- Guides and holds a drone's removable battery inside its body, and holds the bottom cap.
- Datum: lower end of the body tube, bore 64. Arms lie at 0, 90, 180 and 270°.
- M3 screws through the tube at height 35, at 67° and every 90° on. They take 98 N in a hard landing.
- Battery, 0.27 kg, enters from below: four lobes of 10.2 radius, centred 20.6 out between the arms. Its top ends at 133.3, with its edge chamfered by 1.5. Two opposite latches, 9 wide, reach radius 31.6 with flat undersides at 36.
- Folded motors, 19.5 across, and 100 × 13 propellers lie along the arms' planes, centred at 55.5.
- Cap, 0.25 kg with its payload: ears of 30.5 radius turn 40° to lock, their undersides at -0.1. Its rim has a 64.1 bore, 4 deep.
- Two 3 mm leads come down to height 40.
- A moving lug passes at 135.5.
- -10 to +50 °C, warm cells; 250 a year.

Everything inside the tube competes for the same ring of space, so the carrier is only what the battery and folded arms leave: four rails on a thin hoop. PA12 is sintered without supports, which allows the rails' hollow shape.

The rails follow the lobes with 0.2 mm of play and thin to 0.8 mm, backed by the tube. Gaps of 20.5 mm let the folded motors through. Below, the rails flare by 5 mm to turn a crooked battery into line. Above, their tips hook 0.9 mm over its edge and stop it 0.5 mm past its latches.

There are four latch windows for two latches, so the battery fits in any of four positions. In a 10 g landing the latches carry 0.27 × 98 = 26 N.

The tips end at 134. Warmed by 40 K, the nylon grows about 0.4 mm above its screws, which still clears the lug. The leads lie in grooves on both flanks of one rail. Four lugs in the hoop hold the cap's ears, which load them with 0.25 × 98 = 24.5 N in the same landing, and the screws enter threaded inserts.

CAD program (CadQuery, mm):

```python
"""Carrier. Four rails that guide the pack, on a hoop with the lugs of the cap's bayonet. Its origin is the tube's lower end."""

import math
import cadquery as cq

BODY_R = 33.5
BORE_R = 32  # tube wall 1.5
TUBE_Z = 34
QUARTERS = (0, 90, 180, 270)
DIAGONALS = (45, 135, 225, 315)
ARM_Z = 177
MOTOR_R = 104.5
HINGE_R = 17  # the arms' hinges lie this far from the axis
FOLDED_Z = ARM_Z - (MOTOR_R - HINGE_R)
BLADE_SLOT_L, BLADE_SLOT_W = 104, 14.5
STUD_Z = 69
STUD_A = 67
INSERT_D = 4
CELL_D = 18.4
CELL_L = 65
CELL_AT = 14.55
LOBE_AT = CELL_AT * math.sqrt(2)
PACK_Z = 99.6
LINK_T = 0.3
CELL_Z = PACK_Z + LINK_T
CELL_TOP_Z = CELL_Z + CELL_L
FOAM_T = 1.1
PACK_LID_Z = CELL_TOP_Z + LINK_T + FOAM_T
PACK_WALL, PACK_FLOOR, PACK_EDGE = 0.8, 1, 1.5
LOBE_R = CELL_D / 2 + 0.2 + PACK_WALL  # takes the largest cell of the standard, 18.6
LATCH_W = 9
LATCH_Z = 70
LATCH_RAMP = 7
CARRIER_R, HOOP_BORE, HOOP_Z, HOOP_TOP_Z = BORE_R - 0.2, 30.8, 30.5, 48
RAIL_R, RAIL_GAP, RAIL_TOP_Z = LOBE_R + 0.2, 20.5, 162  # a folded motor passes between two rails
TIP_W, TIP_HOOK, PACK_PLAY = 14, 0.9, 0.5  # the rails' tips hook over the pack's edge, and stop it this far past its latches
TIP_Z = 168  # warm rails grow, and stay clear of the lock ring's lug
FUNNEL_Z, FUNNEL_H, FUNNEL_FLARE = 44, 18, 5  # turns in a pack that is 13 degrees off, as far as the lugs admit
STUD_BOSS, STUD_INSERT_L = 7, 4
DUCT_R, DUCT_A, DUCT_W, DUCT_Z = 30.1, 20, 3.3, 74  # the battery's leads lie in both flanks of one rail
CAP_LUG_R = 28
CAP_LUG_ARC = 30
CAP_LUG_H = 3.2
CAP_LUG_EDGE = 1.5


def polar(radius, angle):
    return radius * math.cos(math.radians(angle)), radius * math.sin(math.radians(angle))


def around(radius, angle):
    """Four places, a quarter turn apart."""
    return [polar(radius, angle + quarter) for quarter in QUARTERS]


def level(z):
    return cq.Workplane("XY", origin=(0, 0, z))


def turned(body, angle):
    return body.rotate((0, 0, 0), (0, 0, 1), angle)


def gaps(z, height):
    """The cross of free space between the rails."""
    gap = level(z).rect(2 * BODY_R, RAIL_GAP).extrude(height)
    return gap.union(turned(gap, 90))


CELLS = around(LOBE_AT, DIAGONALS[0])

low, hoop, funnel, top, tip = (z - TUBE_Z for z in (HOOP_Z, HOOP_TOP_Z, FUNNEL_Z, RAIL_TOP_Z, TIP_Z))
stop = PACK_LID_Z + PACK_FLOOR + PACK_PLAY - TUBE_Z

# rails, flared below and hooked above
carrier = level(funnel).circle(CARRIER_R).circle(LOBE_AT).extrude(top - funnel).cut(gaps(funnel, top - funnel))
tips = (
    level(top)
    .polarArray(BORE_R, DIAGONALS[0], 360, 4)
    .rect(LOBE_R, TIP_W)
    .extrude(tip - top)
    .intersect(level(top).circle(CARRIER_R).extrude(tip - top))
)
stud_low = STUD_Z - TUBE_Z - STUD_BOSS / 2
bosses = (
    level(stud_low)
    .polarArray(BORE_R, STUD_A, 360, 4)
    .rect(2 * STUD_INSERT_L + 2, STUD_BOSS)
    .extrude(STUD_BOSS)
    .intersect(level(stud_low).circle(BORE_R).extrude(STUD_BOSS))
)
carrier = carrier.union(tips).union(bosses)
lobe = (
    cq.Workplane("XZ")
    .polyline([
        (0, funnel),
        (RAIL_R + FUNNEL_FLARE, funnel),
        (RAIL_R, funnel + FUNNEL_H),
        (RAIL_R, stop - (RAIL_R - LOBE_R + PACK_EDGE)),
        (LOBE_R - TIP_HOOK, stop - (PACK_EDGE - TIP_HOOK)),
        (LOBE_R - TIP_HOOK, tip),
        (0, tip),
    ])
    .close()
    .revolve(360, (0, 0, 0), (0, 1, 0))
)
for x, y in CELLS:
    carrier = carrier.cut(lobe.translate((x, y, 0)))

# hoop and lugs
carrier = carrier.union(level(low).circle(CARRIER_R).circle(HOOP_BORE).extrude(funnel + FUNNEL_H - low))
carrier = carrier.cut(gaps(hoop, FUNNEL_H))
lug = (
    cq.Workplane("XZ")
    .polyline([
        (CAP_LUG_R + CAP_LUG_EDGE, low),
        (HOOP_BORE + 0.5, low),
        (HOOP_BORE + 0.5, low + CAP_LUG_H),
        (CAP_LUG_R, low + CAP_LUG_H),
        (CAP_LUG_R, low + CAP_LUG_EDGE),
    ])
    .close()
    .revolve(CAP_LUG_ARC, (0, 0, 0), (0, 1, 0))
)
for quarter in QUARTERS:
    carrier = carrier.union(turned(lug, quarter - CAP_LUG_ARC / 2))
for x, y in CELLS:
    carrier = carrier.cut(level(low).center(x, y).circle(RAIL_R).extrude(funnel + FUNNEL_H - low))
for side in ("XZ", "YZ"):
    carrier = carrier.cut(
        cq.Workplane(side, origin=(0, 0, FOLDED_Z - TUBE_Z))
        .slot2D(BLADE_SLOT_L + 0.6, BLADE_SLOT_W + 0.6, 90)
        .extrude(BODY_R, both=True)
    )

# windows for the pack's latches, seats for the inserts, ducts for the leads
carrier = carrier.cut(
    level(LATCH_Z - TUBE_Z)
    .polarArray(CARRIER_R, DIAGONALS[0], 360, 4)
    .rect(8, LATCH_W + 0.8)
    .extrude(LATCH_RAMP)
)
seat_l = 2 * STUD_INSERT_L + 4
seat = cq.Workplane("YZ", origin=(BORE_R - seat_l / 2, 0, STUD_Z - TUBE_Z)).circle(INSERT_D / 2).extrude(seat_l)
for quarter in QUARTERS:
    carrier = carrier.cut(turned(seat, STUD_A + quarter))
for side in (-1, 1):
    start = cq.Workplane("XY", origin=(DUCT_R, 0, DUCT_Z - TUBE_Z))
    duct = (
        start.moveTo(DUCT_W, -DUCT_W / 2)
        .lineTo(0, -DUCT_W / 2)
        .threePointArc((-DUCT_W / 2, 0), (0, DUCT_W / 2))
        .lineTo(DUCT_W, DUCT_W / 2)
        .close()
        .extrude(tip)
    )
    mouth = (
        cq.Workplane("XY", origin=(DUCT_R - DUCT_W / 2, side * DUCT_W / 2, DUCT_Z - TUBE_Z))
        .rect(3 * DUCT_W, 2 * DUCT_W)
        .extrude(4 * DUCT_W)
    )
    angle = DIAGONALS[1] + side * DUCT_A
    carrier = carrier.cut(turned(duct, angle)).cut(turned(mouth, angle))

result = carrier
```
